One side and half the roof of a tightening module's slide need a removable guard. Measured from the rear edge of the printed nose and from the tool axis, M4 threads wait behind the side wall at 48 mm ahead and 56 below, 26 ahead and 22 above, and 304 behind at both 33 and 58 below; their faces are 26.5 mm out from the axis, except that the first lies at 23 mm, behind a hollow boss of the nose that fills the 3.5 mm. The nose's flank is recessed 1.5 mm for the wall, up to 59.6 mm ahead. There the recess reaches from 15 mm above the axis to 53 below; its top edge climbs to 38 above at the nose's rear edge, and its lower end slants back toward 45 ahead at 84 below. The base's top is 84 mm below the axis, and the roof meets its other half 26 mm beyond the axis, where a steel leg 3 mm thick, its near face 22 mm from the axis, sweeps from 126 to 315 mm behind the edge. A key must reach a set screw at axis height, 13 mm behind the edge, without removing the guard. It's indoor factory use behind the cell's guard, 150 a year.

The guard has one wall and one strip of roof, so a single bend in 1.5 mm 5052 makes it. That alloy folds without cracking at an inside radius of one thickness.

The wall's inner face lies on the threads and the boss at 26.5 mm. It runs from 59 mm ahead of the nose's edge, 0.6 mm short of the recess's front end, to 334 mm behind, and stops 0.5 mm above the base so that it never rides on it. The roof is 41 mm above the axis and 54 mm wide, and starts just behind the nose.

The leg moves in the seam between the roof halves. I cut the roof's edge back by 6 mm from 102 to 317 mm, which leaves 2 mm beside the leg and at its rear end. An open slot also lets the guard come off sideways with the leg in place. The leg can nip a finger at the slot's rear end, so the cell's guard must stay shut while the slide can move.

Four 4.5 mm holes take the screws, and an 8 mm hole admits the key. The lower corners are cut off at a slant. Open edges are broken before powder coating, because hands go there.

The model, in CadQuery:

```python
"""Far cover."""

import cadquery as cq

AXIS_Z = 106
SLIDE_STROKE = 160
SLIDE_BACK = 22  # as drawn, the slide stands this far forward of its rear end
SLIDE_OUT = SLIDE_STROKE - SLIDE_BACK
BASE_T = 22
BASE_TOP = BASE_T - AXIS_Z
STOP_X = 69
STOP_Z = -56
CYLINDER_X = 427
MOUNT_T = 12
MOUNT_X = CYLINDER_X - MOUNT_T / 2
BIT_X = 5
BIT_L = 269
BIT_HEX_L = 11.5
COUPLING_X = BIT_X + BIT_L - BIT_HEX_L - 1
COUPLING_SOCKET = 13
SEAM_X, COVER_L, PANEL_AHEAD, NOSE_L = 117, 334, 59, 78
COVER_NEAR, COVER_FAR, COVER_TOP, COVER_BOTTOM, COVER_T = -60, 28, 41, -64, 1.5
COVER_SEAM_Y = -26
SEAM_GAP = 0.6
REAR_CHAMFER = 15
SLOT_X, SLOT_L, SLOT_W = 219, 215, 6
NOSE_BROW = 10
NOSE_CHIN = -52
NOSE_SCREW = (91, 22)
FAR_SCREW_Z = (-33, -58)

NOSE_SLOPE = (COVER_TOP - NOSE_BROW) / NOSE_L
PANEL_TOP, PANEL_BOTTOM = COVER_TOP - 2 * COVER_T, COVER_BOTTOM + 1.5
FAR_BOTTOM = BASE_TOP + 0.5
FAR_SCREWS = [(x - SEAM_X, z) for x, z in ((STOP_X, STOP_Z), NOSE_SCREW)] + [(MOUNT_X - SEAM_X, z) for z in FAR_SCREW_Z]
KEY_HOLE = (COUPLING_X + COUPLING_SOCKET / 2 - SLIDE_OUT - SEAM_X, 0)  # to the bit's set screw, with the slide out

# The sheet, bent at an inner radius of one thickness
sheet = (
    cq.Workplane("YZ", origin=(-PANEL_AHEAD, 0, 0))
    .moveTo(COVER_SEAM_Y, COVER_TOP)
    .lineTo(COVER_FAR - 2 * COVER_T, COVER_TOP)
    .tangentArcPoint((2 * COVER_T, -2 * COVER_T))
    .lineTo(COVER_FAR, FAR_BOTTOM)
    .lineTo(COVER_FAR - COVER_T, FAR_BOTTOM)
    .lineTo(COVER_FAR - COVER_T, COVER_TOP - 2 * COVER_T)
    .tangentArcPoint((-COVER_T, COVER_T))
    .lineTo(COVER_SEAM_Y, COVER_TOP - COVER_T)
    .close()
    .extrude(PANEL_AHEAD + COVER_L)
)

# The outline seen from the side
far_side = cq.Workplane("XZ", origin=(0, COVER_FAR, 0))
side_outline = (
    far_side
    .polyline([
        (SEAM_GAP, PANEL_TOP),
        (-PANEL_AHEAD, PANEL_TOP - NOSE_SLOPE * PANEL_AHEAD),
        (-PANEL_AHEAD, NOSE_CHIN),
        (REAR_CHAMFER - PANEL_AHEAD, FAR_BOTTOM),
        (COVER_L - REAR_CHAMFER, FAR_BOTTOM),
        (COVER_L, PANEL_BOTTOM),
        (COVER_L, AXIS_Z),
        (SEAM_GAP, AXIS_Z),
    ])
    .close()
    .extrude(COVER_FAR - COVER_NEAR)
)

slot = (
    cq.Workplane("XY", origin=(SLOT_X - SEAM_X, COVER_SEAM_Y, 0))
    .box(SLOT_L, 2 * SLOT_W, COVER_TOP, centered=(False, True, False))
    .edges("|Z")
    .fillet(1)
)

cover_screws = far_side.pushPoints(FAR_SCREWS).circle(4.5 / 2).extrude(COVER_T)
key_hole = far_side.pushPoints([KEY_HOLE]).circle(8 / 2).extrude(COVER_T)

result = sheet.intersect(side_outline).cut(slot).cut(cover_screws).cut(key_hole)
```
